A mower's cutter moves up and down through a hole in the chassis floor, and a rubber bellows closes the gap. Your part clamps the upper end of that bellows, from inside the dry chassis.

Take the centre of the hole, on the floor's upper face, as the datum. The hole's radius is 57 mm, and the face is flat out to about 70 mm. The bellows ends in a flat flange 1.5 mm thick, which lies on this face and runs from a radius of 40 to 60 mm. It seals properly when squeezed by a fifth. Eight bosses for 3.9 x 13 mm thread-forming screws stand under the face on a 128 mm circle, the first at 22.5°.

The cutter's cup passes through the middle with a radius of 36 mm. At the lowest cut, the skirt and ribs of its arm come down to 5 mm above the face; between them the arm is hollow, up to 14 mm above the face. Hose water presses on the flange from below.

The floor supports the rubber only between radii of 57 and 60 mm. Inside that, water could push the flange up, so the ring reaches in to 44 mm and backs it from above. That still leaves 8 mm to the moving cup.

The squeeze is built into the shape. The ring stands on the floor outside the flange, and a step 1.2 mm high covers the rubber. A 1.5 mm flange is then squeezed by 0.3 mm, a fifth, however hard the screws are driven.

The arm's 5 mm limits the height, so the ring is 3.8 mm thick and clears it by 1.2 mm. The screw heads reach higher, to about 7 mm above the face. Four of them lie under the arm and enter its hollow, where the nearest clears the skirt by 1.4 mm sideways. The outside radius is 70 mm, which leaves room for eight 4.4 mm holes on their circle. In so thin a section the ring must not bow between screws, hence glass-filled nylon. It is moulded in a plain two-part tool.

The model, in CadQuery:

```python
"""Bellows ring. It stands on the chassis floor's upper face at z = 0 and squeezes the bellows' flange by a fifth."""

import cadquery as cq

CLEAR = 4.4
DRUM_HOLE = 57
RING_PCD = 128

LIP_STEP = 1.2

result = (
    cq.Workplane("XZ")
    .polyline([(44, LIP_STEP), (DRUM_HOLE + 3.6, LIP_STEP), (DRUM_HOLE + 3.7, 0), (70, 0), (69.8, 3.8), (44, 3.8)])
    .close()
    .revolve(360, (0, 0, 0), (0, 1, 0))
    .faces(">Z")
    .workplane(origin=(0, 0, 0))
    .polarArray(RING_PCD / 2, 22.5, 360, 8)
    .hole(CLEAR)
)
```
